Please design the cover that closes the underside of a small servo case, 3,000 a year. Take the case's lower end face as datum, and its centre in plan.

- The case is 40 x 20 mm with 1.5 mm corners. Its round-ended pocket, 37 x 17 mm, is 1.4 mm deep. A motor, 17 mm across and centred 10 mm to the front, comes down into it to 0.7 mm above the datum.
- A foam gasket round the pocket must be squeezed to exactly 0.3 mm. It leaves the four corners free.
- M2 screws with 3.5 mm heads pass up through the corners, 17.8 and 7.8 mm from the centre.
- A circuit board has its underside 0.3 mm below the datum. It reaches 11 mm to the front and 17 mm to the rear, is 15.6 mm wide and tapers at the rear. Solder joints need 1 mm under it, where a foam pad also presses.
- A rubber grommet fills the middle of the rear wall.
- Everything, screw heads included, stays within 5 mm of the datum.

Expect splashes and engine vibration.

The cover has to clamp hard at four corners and gently everywhere else. I mould it in PA6-GF30, stiff enough for a 1 mm floor.

Corner lands 0.3 mm high meet the case, so they set the gasket's squeeze and the screws press on solid material. The plate is 2 mm thick and hollowed to its 1 mm floor, which leaves the board exactly 1 mm for its joints. The hollow's wall and the lips' feet meet its floor in a 0.3 mm radius for the flow of plastic. The mould parts at the plate's upper face, where the outline has its full size. Upright faces would scuff as the cover leaves the mould, so each has 0.5 degrees of draft, which moves it by less than 0.02 mm over 2 mm of height.

Lips 0.8 mm thick rise 0.8 mm above the plate, so they enter the case's pocket by 0.5 mm, with 0.1 mm of play, and locate the cover. At the front that stops 0.2 mm short of the motor. They stand only at the front end and in two short pieces near the rear, because the board fills the length between and the grommet the middle of the rear.

Each corner is stepped up by 0.5 mm under its screw head. That leaves 1.8 mm under the head, land included, and keeps the whole within 3.1 mm of the datum for a 1.3 mm high head.

The part in build123d (millimetres):

```python
"""Bottom cover. z = 0 is its underside, 2.3 mm below the case's lower end face, and +z points up into the case.
x = 0 lies 10 mm to the rear of the case's centre, and +x points to the rear."""

from math import acos, atan2, cos, hypot, sin
from build123d import *

UP = (Align.CENTER, Align.CENTER, Align.MIN)
DRAFT, FLOW_R = 0.5, 0.3  # of the moulding: draft in degrees, and the radius round the hollow's floor
CASE_L, CASE_W, CASE_R, CASE_X = 40, 20, 1.5, -10  # the case, and its centre in x
SCREW_INSET, SCREW_HOLE = 2.2, 2.2
CORNERS = [(CASE_X + i * (CASE_L / 2 - SCREW_INSET), j * (CASE_W / 2 - SCREW_INSET)) for i in (-1, 1) for j in (-1, 1)]
GASKET_GAP = 0.3
LAND_W, LAND_PLAY = 5.2, 0.05
LIP_T = 0.8
ROOM_R, LIP_PLAY, LIP_H, FRONT_LIP_END, REAR_LIPS = 8.2, 0.1, 0.8, -22, (3.6, 5.2)  # end radius of the cover's hollow; its lips, of which the rear two stand beyond this x and y
COVER_H = 2
COVER_FLOOR = 1
CORNER_STEP = 0.5
CORNER_W = 4.6
REAR = CASE_X + CASE_L / 2
BAY_R = 8.5
STAGES = [(0.3, 10, 50, 0.03), (0.3, 12, 48, 0.02), (0.4, 10, 35, 0.01), (0.5, 10, 34, 0.01)]
MIDDLE_X = -STAGES[3][0] * (STAGES[3][1] + STAGES[3][2]) / 2
MOTOR_X = MIDDLE_X - STAGES[0][0] * (STAGES[0][1] + STAGES[0][2]) / 2  # -20: centre of the pocket's front end; that of its rear end is x = 0


def outline(half):
    """A face that is symmetric about y = 0, from the corners (x, y, radius) of its half."""
    corners = half + [(x, -y, r) for x, y, r in reversed(half) if y]
    with BuildSketch() as sketch:
        Polygon(*[(x, y) for x, y, _ in reversed(corners)], align=None)
        for x, y, r in corners:
            if r:
                fillet(sketch.vertices().sort_by_distance((x, y, 0))[0], r)
    return sketch.sketch


def round_hull(circles):
    """The face inside a band stretched round circles (x, y, radius), listed anticlockwise."""
    spans = []
    for (x0, y0, r0), (x1, y1, r1) in zip(circles, circles[1:] + circles[:1]):
        out = atan2(y1 - y0, x1 - x0) - acos((r0 - r1) / hypot(x1 - x0, y1 - y0))
        spans.append(((x0 + r0 * cos(out), y0 + r0 * sin(out)), (x1 + r1 * cos(out), y1 + r1 * sin(out))))
    with BuildSketch() as sketch:
        with BuildLine():
            for (start, end), (onward, _) in zip(spans, spans[1:] + spans[:1]):
                side = Line(start, end)
                TangentArc(end, onward, tangent=side % 1)
        make_face()
    return sketch.sketch


def stadium(radius):
    """A round-ended outline about the centres of the pocket's two ends."""
    return round_hull([(MOTOR_X, 0, radius), (0, 0, radius)])


def case_outline():
    with BuildSketch() as sketch:
        with Locations((CASE_X, 0)):
            RectangleRounded(CASE_L, CASE_W, CASE_R)
    return sketch.sketch


def lip_gap(start, end, width):
    """A gap between the lips, from one value of x to another."""
    with BuildSketch() as sketch:
        with Locations(((start + end) / 2, 0)):
            Rectangle(end - start, width)
    return sketch.sketch


def locating_lips():
    """A drafted ring, cut away where the board and the grommet lie; z = 0 is the lips' foot."""
    height, outer = COVER_H - COVER_FLOOR + LIP_H, BAY_R - LIP_PLAY
    with BuildPart() as lips:
        extrude(stadium(outer), height, taper=DRAFT)
        add(sunk(stadium(outer - LIP_T), height, height), mode=Mode.SUBTRACT)
        add(sunk(lip_gap(FRONT_LIP_END, REAR_LIPS[0], CASE_W), height, height), mode=Mode.SUBTRACT)
        add(sunk(lip_gap(0, REAR, 2 * REAR_LIPS[1]), height, height), mode=Mode.SUBTRACT)
    return lips.part


def mitred(inset, diagonal, radius):
    """Half of the case's outline, drawn in by inset, with its corners cut off at 45 degrees at a distance from the centres of the pocket's ends."""
    half = CASE_W / 2 - inset
    side = diagonal * 2 ** 0.5 - half
    return [(MOTOR_X - half, side, radius), (MOTOR_X - side, half, radius), (side, half, radius), (half, side, radius)]


def land_outline():
    """The four corners of a joint face, outside its gasket."""
    gasket = outline(mitred(-1, CASE_W / 2 + LAND_PLAY, 0))
    with BuildSketch() as sketch:
        with Locations((CASE_X, 0)):
            with GridLocations(CASE_L, CASE_W, 2, 2):
                Rectangle(2 * LAND_W, 2 * LAND_W)
            RectangleRounded(CASE_L, CASE_W, CASE_R, mode=Mode.INTERSECT)
        add(gasket, mode=Mode.SUBTRACT)
    return sketch.sketch


def raised(sketch, z):
    return Pos(0, 0, z) * sketch


def sunk(sketch, z, depth):
    """A drafted block that reaches down from z and narrows on its way; the sketch is symmetric about y = 0."""
    with BuildPart() as block:
        extrude(sketch, depth, taper=DRAFT)
    return Location((0, 0, z), (180, 0, 0)) * block.part


with BuildPart() as cover:
    add(sunk(case_outline(), COVER_H, COVER_H))
    add(sunk(stadium(ROOM_R), COVER_H, COVER_H - COVER_FLOOR), mode=Mode.SUBTRACT)
    add(raised(locating_lips(), COVER_FLOOR))
    # The floor's edge runs along the hollow's wall and round the lips' feet
    fillet(cover.faces().filter_by(Plane.XY).filter_by_position(Axis.Z, COVER_FLOOR - 0.01, COVER_FLOOR + 0.01)[0].edges(), FLOW_R)
    extrude(raised(land_outline(), COVER_H), GASKET_GAP, dir=(0, 0, 1), taper=DRAFT)
    for x, y in [(CASE_X + i * CASE_L / 2, j * CASE_W / 2) for i in (-1, 1) for j in (-1, 1)]:
        for z, less in ((0, 0), (CORNER_STEP, 0.004)):  # 0.004 is the draft over this height
            with BuildSketch(Plane.XY.offset(z)):
                with Locations((x, y)):
                    RectangleRounded(2 * (CORNER_W - less), 2 * (CORNER_W - less), CORNER_W - SCREW_INSET - less)
        loft(mode=Mode.SUBTRACT)
    with Locations(*CORNERS):
        Cone(SCREW_HOLE / 2 + 0.02, SCREW_HOLE / 2, COVER_H + GASKET_GAP, align=UP, mode=Mode.SUBTRACT)  # 0.02 is the draft over this height

result = cover.part
```
